192 million a year of these: a disposable, filtered pipette tip for up to 250 µL, which must stay below the filter.

- Pipette shaft: a 5.9 mm cylinder, its end edge rounded by 0.3 mm, 8 mm of it clear below the ejector sleeve. The sleeve is 7.5 mm outside and pushes on the tip's rim.
- Forces: 10 N or less to seat and to eject; seating may press the tip onto its support with 10 N.
- Filter: a bought porous plug, 4.5 mm across and 3.5 mm long, with 0.5 mm chamfers, pressed in from the mouth.
- Support: the tip hangs by its own weight in a plate 1.2 mm thick. The hole is 5.0 mm, opening to 5.5 mm at the top face; neighbours are 9 mm away.
- Room, from the plate's top face: 17.5 mm up to a lid, 38 mm down to a floor.

Users watch the liquid through the wall. Only the tip touches the sample, and it is sterilised by irradiation.

A grip along the whole socket would be too stiff to push on by hand. This tip seals on one round bead, 5.84 mm across and 2.5 mm down, in a wall of 0.28 mm. It is 0.06 mm tight on the shaft. I estimate 7 N to slide, to be tested. A shoulder stops the shaft at 7 mm, so a harder push does not tighten the seal.

Clear medical PP, injection moulded, suits the volume and lets the bead strip off its core pin at 2.9% stretch. It must be a grade stabilised for irradiation, which turns plain PP brittle and yellow.

The filter's seat is 4.3 mm, 0.2 mm tight, with a ledge under it. Below the plug the bore holds 265 µL, about 1.3 mm of height to spare.

Eighteen fins round the neck, out to 6.3 mm, stand on the plate. Their ends bear 10 / (18 x 0.28 x 0.4) ≈ 5 MPa, which PP carries easily. The mouth is then 15.5 mm above the plate and the point 34.5 mm below it, inside the room given.

The part in CadQuery (millimetres):

```python
"""Tip. The mouth is at z = 0."""

import cadquery as cq
from math import radians, tan


def slope(height, angle=1):
    return height * tan(radians(angle))


DRAFT = 1
RIB_DRAFT = 0.6
LEAD = 0.5
TIP_UP, COLLAR_D, COLLAR_H, SOCKET_D, STEP_D, NECK_D = 15.5, 7.4, 0.7, 6.6, 6.5, 4.8
FINS, FIN_T, FIN_D = 18, 0.45, 6.3
SEAT_D, FILTER_DOWN = 4.3, 8
FILTER_D, FILTER_H, LEDGE_D = 4.5, 3.5, 3.9  # the porous plug crushes into its seat and stops on a ledge
SHAFT_D, STOP_H = 5.9, 7
BEAD_D, BEAD_R, BEAD_H = SHAFT_D - 0.06, 0.8, 2.5  # the seal, held to +-0.02: 35 N all round, 7 N to slide at friction 0.2
MOUTH_D, BORE_D, LAND_D = BEAD_D + 2 * LEAD, SHAFT_D + 0.15, SHAFT_D + 0.04
TIP_L, TIP_WALL, KNEE_D, KNEE_H, POINT_D, ORIFICE_D = 50, 0.4, 4.2, 30, 1.1, 0.5
STEP_H = STOP_H + TIP_WALL
LEDGE_H = FILTER_DOWN + FILTER_H - LEAD + (FILTER_D - LEDGE_D) / 2
TIP_OUTSIDE = [(COLLAR_D, 0), (COLLAR_D, COLLAR_H), (SOCKET_D, COLLAR_H + TIP_WALL), (STEP_D, STEP_H),
               (NECK_D + TIP_WALL, STEP_H), (NECK_D, TIP_UP), (KNEE_D, KNEE_H), (POINT_D, TIP_L)]
TIP_BORE = [(MOUTH_D, 0), (BORE_D, COLLAR_H), (LAND_D, STOP_H),  # funnel, socket
            (FILTER_D + TIP_WALL, STOP_H), (SEAT_D, STOP_H + LEAD),  # stop, lead-in for the filter
            (SEAT_D, LEDGE_H - (SEAT_D - LEDGE_D) / 2), (LEDGE_D, LEDGE_H),  # seat, ledge
            (LEDGE_D - 0.1, TIP_UP), (KNEE_D - 2 * TIP_WALL, KNEE_H), (ORIFICE_D, TIP_L)]


def rib(points, width, parting):
    """An (x, z) profile, whose flanks are drafted down from the parting level."""
    reach = 16
    wide, narrow = width / 2, width / 2 - slope(reach, RIB_DRAFT)
    flanks = (
        cq.Workplane("YZ")
        .polyline([(wide, parting), (narrow, parting - reach), (-narrow, parting - reach), (-wide, parting)])
        .close()
        .extrude(FIN_D)
    )
    return cq.Workplane("XZ").polyline(points).close().extrude(width, both=True).intersect(flanks)


def spindle(profile):
    """A solid of revolution from (diameter, depth) pairs."""
    points = [(0, 0), *[(d / 2, -depth) for d, depth in profile], (0, -profile[-1][1])]
    return cq.Workplane("XZ").polyline(points).close().revolve(360, (0, 0, 0), (0, 1, 0))


def tip_bore():
    bead = (
        cq.Workplane("XZ")
        .moveTo(BEAD_D / 2 + BEAD_R, -BEAD_H)
        .circle(BEAD_R)
        .revolve(360, (0, 0, 0), (0, 1, 0))
    )
    return spindle(TIP_BORE).cut(bead)


root, top = NECK_D / 2 - 0.1, FIN_D / 2 + slope(TIP_UP - STEP_H, DRAFT / 2)
tip = spindle(TIP_OUTSIDE).cut(tip_bore())

# Fins, whose ends stand on the plate
fin = rib([(root, -STEP_H), (root, -TIP_UP), (FIN_D / 2, -TIP_UP), (top, -STEP_H)], FIN_T, -STEP_H)
for i in range(FINS):
    tip = tip.union(fin.rotate((0, 0, 0), (0, 0, 1), i * 360 / FINS))

result = tip
```
